The body of a 400 A three-pole fuse switch carries all live parts and the hinged cover. Positions run from the switch's middle (x across, y up) and from the earthed mounting plate (z).

- Plate: M10 bolts at x ±65, y 0 and ±25.
- Six contacts at x 0 and ±65: M6 threads in their feet at y ±63.5; the springs under them rest at z 22.5. Tails 30 x 4, underside z 24.5, run out to y ±120, with terminal bolts at y ±105 tightened to 20 Nm.
- Fuse bodies up to 60 wide between the contacts.
- Nut holders under the tails: y ±94.6 to ±123, 42 wide, the middle ones 59. They stand on the floor; their closed feet, 18.5 across, pass through it and insulate the terminal bolts' tips, which reach down to z 7.7.
- Two shields over the contacts: each snaps to four hooks at z 59.5, and its three hoods stand on the floor, their backs at y ±42.
- Cover: hooks with 7.3 bores and 5.1 mouths turn at y -122, z 59.5. Arms at x 90.5 to 99.6, 19.5 deep, reach 68.5 from the pivot. The cover stops at 50 degrees and unhooks only there, upward.
- A 300 N pull acts on that stop, 277 from the pivot.
- Live metal stays 14 through air from the plate.
- Air must pass; 12 mm fingers must not.
- 20,000 a year.

The body must insulate, carry load and hold many small features, so it is injection moulded in flame-retardant PA6-GF30. The floor is 3 mm thick.

The contacts sit on pedestals cored from behind. Each M6 screw enters from the back, its head deep in a boss. Head, disc spring and washer take 5.6 mm below a boss floor at z 20, which leaves 14.4 mm to the plate.

Ribs 0.3 mm from each tail run for 15 mm, so 20 Nm puts about 1.3 kN on them. A stirrup 8 mm long holds the tail down.

Phase walls 3.6 mm thick fill the space between 60 mm fuses at 65 mm pitch, with 0.7 mm on each side.

The pivots are 7 mm bars across the hinge channels, with flats 4.5 mm apart, which pass the hooks' mouths only close to the open stop. A bridge over each hinge channel stops the arm, and a gate rib blocks its way up until the stop is reached.

Five 3 mm vents in each side let air through.

The part in build123d (millimetres):

```python
"""Base. Here z runs from the back of the floor, 1.5 mm in front of the mounting plate: add 1.5 for the brief's z."""

from functools import cache
from math import radians, tan
from build123d import *

DRAFT, WALL, PLAY, INSIDE_R = 0.5, 2.5, 0.3, 1
SLOPE = tan(radians(DRAFT))
PITCH = 65
POLES, ENDS = (-PITCH, 0, PITCH), (-1, 1)
HALF_W, BASE_Y, RIM = 105, (-131, 125), 80
FLOOR, SIDE_IN = 3, 100.6  # back and sides are thin enough to mould without voids
PHASE_X, PHASE_Y, PHASE_TOP = (30.7, 34.3), (-52, 64), 100
PHASE_FOOT_X = (30, 35)
GROOVE_Z, GROOVE_W, GROOVE_X, VENT_L, VENT_W = range(32, 73, 10), 2, 103.7, 58, 3
PAD_L, PAD_W, PAD_H, FIXING_D, FIXING_STEP = 73, 23, 1.5, 12.5, 25
STUD_X, STUD_Y, STUD_D = (36, 83), (-121, 114), 7
EDGE_SLOT, EDGE_SLOT_AT = (30, 6.5), (90, 21)
MID_SLOT, SMALL_SLOT, SMALL_SLOT_AT = (14, 64), (5, 14), (14.5, 25)
FIELDS = ((0, -45, 133, 7), (-81, 0, 6, 56))  # sunk fields on the back: x, y, width, length
PEDESTAL_Y, PEDESTAL_TOP = (49, 94.3), 20.5
POCKET_Y, POCKET_STEP, POCKET_STEP_W = (51.5, 92), 88.5, 41
CEILING = PEDESTAL_TOP - WALL
SCREW_Y, BOSS_D, BOSS_BORE, BOSS_WEB = 63.5, 20.5, 14.5, 4
SPRING_SEAT, SPRING_SEAT_D = 21, 16  # raised, so that the spring's foot is free to bow
KEEPER_Y, KEEPER_W, KEEPER_TOP, BUTTRESS_X = (76, 91), 3.5, 26.5, 23.5  # ribs that take the terminal's 20 Nm
STIRRUP_END, STIRRUP_TOP = 84, 31  # holds the tail down against the cable
KEY_TOP = 9  # ribs inside the nut holders
CHANNEL_X, CHANNEL_WALL, CHANNEL_RIB_Y, CHANNEL_RIB_TOP = (89, SIDE_IN), 86.3, (-84, -80), 5
BRIDGE_END, BRIDGE_UNDER = -88, 76
PIVOT_Y = -122
PIVOT_Z = 58
PIVOT_D = 7
PIVOT_FLATS = 4.5
ARM_X = (90.5, 99.6)
ARM_R = (49, 68.5)
SPOKE_BACK, GATE_T = BRIDGE_UNDER - (ARM_R[1] - ARM_R[0]), 4
GATE_Y = PIVOT_Y + ARM_R[1] + PLAY - SPOKE_BACK * SLOPE
COPPER = 4
TAIL_W = 30
TAIL_END = 120
TERMINAL_Y = 105
SPRING_T = 2
CONTACT_Z = SPRING_SEAT + SPRING_T
KEEPER_X = (TAIL_W + KEEPER_W) / 2 + PLAY
HOLDER_Y = (94.6, 123)
HOLDER_W = 42
HOLDER_WALL = 2
HOLLOW_Y = (HOLDER_Y[0] + HOLDER_WALL, HOLDER_Y[1] - HOLDER_WALL)
NOTCH_W = 20
SCREW_HOLE = 6.6
BOSS_FLOOR = SPRING_SEAT - WALL
HOOK_T = 2
HOOK_W = 12
BARB = 1.5
HOOK_TIP = 3
CATCH_Z = 58
CATCHES = [(30.3, -80, -1), (34.7, -62, 1), (30.3, 80, -1), (100.2, 70, -1)]  # on the base's walls: x, y, facing
DECK_Z = (77.2, 79.7)
LIP_Z = 66.5
HOOD_Y = 39.5
HOOD_TOP = 16
TIE_Y = 117.3
CUT, COMMON, APART = Mode.SUBTRACT, Mode.INTERSECT, Mode.PRIVATE


def about(middle, half):
    return middle - half, middle + half


def at_end(end, span):
    return end * span[0], end * span[1]


def outline(points, radius=0, grow=0):
    """A polygon with rounded corners, made larger all round by grow."""
    with BuildSketch() as shape:
        Polygon(*points, align=None)
        if grow:
            offset(amount=grow, kind=Kind.INTERSECTION)
        if radius:
            fillet(shape.vertices(), radius + grow)
    return shape.sketch


def drafted(sketch, z, mode=Mode.ADD, taper=DRAFT):
    """Extrudes a sketch from z[0], where it has its size, to z[1], narrowing by the draft."""
    solid = extrude(sketch, abs(z[1] - z[0]), taper=taper, mode=APART)
    return add(Pos(Z=z[0]) * (solid if z[1] > z[0] else solid.mirror(Plane.XY)), mode=mode)


def block(x, y, z, mode=Mode.ADD, taper=DRAFT, radius=0):
    (x0, x1), (y0, y1) = sorted(x), sorted(y)
    return drafted(outline([(x0, y0), (x1, y0), (x1, y1), (x0, y1)], radius), z, mode, taper)


def post(at, d, z, mode=Mode.ADD):
    with BuildSketch() as disc:
        with Locations(at):
            Circle(d / 2)
    return drafted(disc.sketch, z, mode)


def hook(length, barb=BARB, ramp=0):
    """A snap arm along z, whose barb points to +x and catches at its length."""
    crest = length + ramp
    tip = crest + HOOK_TIP
    with BuildPart() as arm:
        with BuildSketch(Plane.XZ):
            Polygon((-HOOK_T, 0), (0, 0), (length * SLOPE, length), (barb, crest), (barb - 0.1, crest + 0.5),
                    (0, tip), (2 * tip * SLOPE - HOOK_T, tip), align=None)
        extrude(amount=HOOK_W, both=True)
        block(about(0, 2 * HOOK_T), about(0, HOOK_W / 2), (0, tip), COMMON)
    return arm.part


def hook_window(length):
    """The room under a barb, through which the mould forms it."""
    with BuildPart() as room:
        block((0, max(3, length / 8)), about(0, HOOK_W / 2), (0, length))
    return room.part


def hook_pair(x, y, z, facing):
    """Place and length of a left and a right hook from z[0] to z[1]; facing is 1 outward, -1 inward."""
    return [(Plane((side * x, y, z[0]), x_dir=(side * facing, 0, 0), z_dir=(0, 0, z[1] - z[0])).location, abs(z[1] - z[0]))
            for side in ENDS]


def add_hooks(hooks, ramp=0):
    add([place * hook_window(length + ramp) for place, length in hooks], mode=CUT)
    add([place * hook(length, ramp=ramp) for place, length in hooks])


def mirror_half():
    split(bisect_by=Plane.YZ)
    mirror(about=Plane.YZ)


BASE_HOOKS = [h for x, y, facing in CATCHES for h in hook_pair(x, y, (CEILING, CATCH_Z), facing)]


def pivot_window():
    """The opening in the bridge of a hinge channel, through which the mould forms the pivot."""
    with BuildPart() as room:
        block(CHANNEL_X, about(PIVOT_Y, PIVOT_D / 2 + 1.5), (RIM, PIVOT_Z))
    return room.part


def tail_way():
    """The passage of a contact's tail through its stirrup, which widens toward the end of the base."""
    with BuildPart() as room:
        with BuildSketch(Plane((0, KEEPER_Y[0] - 1, CONTACT_Z + COPPER / 2), x_dir=(1, 0, 0), z_dir=(0, 1, 0))):
            Rectangle(TAIL_W + 2 * PLAY, COPPER + PLAY)
        extrude(amount=TAIL_END, taper=-DRAFT)
    return room.part


@cache
def station_ribs():
    """Stirrup and keepers round a contact's tail, two keys for its nut holder, and a rib that backs its hood."""
    half, hood_back = KEEPER_X + KEEPER_W / 2, HOOD_Y + WALL + PLAY
    with BuildPart() as ribs:
        block(about(0, half), KEEPER_Y, (PEDESTAL_TOP, KEEPER_TOP))
        block(about(0, half), (KEEPER_Y[0], STIRRUP_END), (PEDESTAL_TOP, STIRRUP_TOP))
        block(about(0, BUTTRESS_X), (KEEPER_Y[1] - KEEPER_W, KEEPER_Y[1]), (PEDESTAL_TOP, KEEPER_TOP))
        add(tail_way(), mode=CUT)
        for side in ENDS:
            block(about(side * KEEPER_X, WALL / 2), (HOLLOW_Y[0] + PLAY, HOLLOW_Y[1] - PLAY), (FLOOR, KEY_TOP))
        block(about(0, HOOD_TOP), (hood_back, hood_back + 2), (FLOOR, 2 * FLOOR))
    return ribs.part


with BuildPart() as base:
    # back plate, fixing pads and studs
    with BuildSketch() as pad:
        with Locations((PITCH, 0)):
            SlotOverall(PAD_L, PAD_W, rotation=90)
    extrude(amount=-PAD_H)
    block(about(0, HALF_W), BASE_Y, (0, FLOOR))
    for x in STUD_X:
        for y in STUD_Y:
            post((x, y), STUD_D, (0, -PAD_H))
    with BuildSketch():
        Rectangle(*MID_SLOT)
        with Locations((PITCH, 0)), GridLocations(0, FIXING_STEP, 1, 3):
            Circle(FIXING_D / 2)
        with GridLocations(2 * EDGE_SLOT_AT[0], 2 * EDGE_SLOT_AT[1], 2, 2):
            SlotOverall(*EDGE_SLOT, rotation=90)
        with GridLocations(2 * SMALL_SLOT_AT[0], 2 * SMALL_SLOT_AT[1], 2, 2):
            RectangleRounded(*SMALL_SLOT, 1.5)
        with GridLocations(PITCH, 2 * (TERMINAL_Y + NOTCH_W), 3, 2):
            SlotCenterToCenter(2 * NOTCH_W, NOTCH_W, rotation=90)
    extrude(amount=FLOOR, both=True, mode=CUT)
    block(CHANNEL_X, (BASE_Y[0], -POCKET_Y[0]), (0, FLOOR), CUT, taper=0)

    # side wall, and the phase wall in three steps
    block((SIDE_IN, HALF_W), BASE_Y, (0, RIM))
    block(PHASE_X, BASE_Y, (0, LIP_Z - PLAY))
    block(PHASE_X, (BASE_Y[0] + FLOOR, TIE_Y + PLAY), (0, DECK_Z[0]))
    block(PHASE_X, PHASE_Y, (0, PHASE_TOP))

    # hinge channel: its bridge stops the open cover, and its gate keeps the arm down until then
    block((CHANNEL_WALL, HALF_W), (BASE_Y[0], BRIDGE_END), (0, RIM))
    block(CHANNEL_X, (BASE_Y[0] - 1, BRIDGE_END + 1), (0, BRIDGE_UNDER), CUT)
    block((CHANNEL_X[0] - 1, CHANNEL_X[1] + 1), CHANNEL_RIB_Y, (0, CHANNEL_RIB_TOP))
    block((ARM_X[0], SIDE_IN + 1), (GATE_Y, GATE_Y + GATE_T), (0, SPOKE_BACK - PLAY))
    add(pivot_window(), mode=CUT)
    with BuildSketch(Plane.YZ.offset(CHANNEL_X[0])):
        with Locations((PIVOT_Y, PIVOT_Z)):
            Circle(PIVOT_D / 2)
            Rectangle(2 * PIVOT_D, PIVOT_FLATS, mode=COMMON)
    extrude(amount=CHANNEL_X[1] - CHANNEL_X[0])

    # pedestals of the contacts, cored from behind round the screw bosses
    for end, edge, reach, pocket_reach in zip(ENDS, BASE_Y, (CHANNEL_X[0], SIDE_IN + 1), (CHANNEL_WALL - PLAY, SIDE_IN)):
        block(about(0, reach), at_end(end, PEDESTAL_Y), (0, PEDESTAL_TOP))
        block(about(0, PHASE_X[0]), at_end(end, POCKET_Y), (0, CEILING), CUT, radius=INSIDE_R)
        block((PHASE_X[1], pocket_reach), at_end(end, POCKET_Y), (0, CEILING), CUT, radius=INSIDE_R)
        block(PHASE_FOOT_X, (end * (HOLDER_Y[1] - WALL), edge), (0, CONTACT_Z))
        block((PHASE_X[1], PITCH - HOLDER_W / 2 - PLAY), at_end(end, (HOLDER_Y[1] - WALL, HOLDER_Y[1])), (0, CONTACT_Z))
        for x in POLES[1:]:
            block(about(x, POCKET_STEP_W / 2), at_end(end, (POCKET_STEP, POCKET_Y[1] + 1)), (CEILING, 0))
            block(about(x, POCKET_STEP_W / 2 - WALL), at_end(end, (POCKET_STEP + WALL, HOLDER_Y[0])), (PEDESTAL_TOP, FLOOR), CUT)
            block(about(x, WALL / 2), at_end(end, (SCREW_Y, POCKET_STEP + 1)), (CEILING, FLOOR))
            block(about(x, BOSS_WEB / 2), at_end(end, (POCKET_Y[0] - 1, SCREW_Y)), (CEILING, FLOOR))
            post((x, end * SCREW_Y), BOSS_D, (CEILING, FLOOR))
            post((x, end * SCREW_Y), SPRING_SEAT_D, (PEDESTAL_TOP, SPRING_SEAT))
            post((x, end * SCREW_Y), BOSS_BORE, (FLOOR, BOSS_FLOOR), CUT)
            post((x, end * SCREW_Y), SCREW_HOLE, (BOSS_FLOOR, SPRING_SEAT), CUT)
            add(Pos(X=x) * Rot(Z=90 - 90 * end) * station_ribs())

    # grooves and vents in the side
    with BuildSketch(Plane.YZ.offset(GROOVE_X)):
        with Locations([(0, z) for z in GROOVE_Z]):
            Rectangle(-2 * BASE_Y[0], GROOVE_W)
    extrude(amount=WALL, mode=CUT)
    with BuildSketch() as vents:
        with Locations([(0, z) for z in GROOVE_Z]):
            SlotOverall(VENT_L, VENT_W)
    add(Plane.YZ.location * drafted(vents.sketch, (HALF_W, SIDE_IN), APART, 1), mode=CUT)
    mirror_half()
    add_hooks(BASE_HOOKS)
    for x, y, width, length in FIELDS:
        block(about(x, width / 2), about(y, length / 2), (0, 0.4), CUT)

result = base.part
```
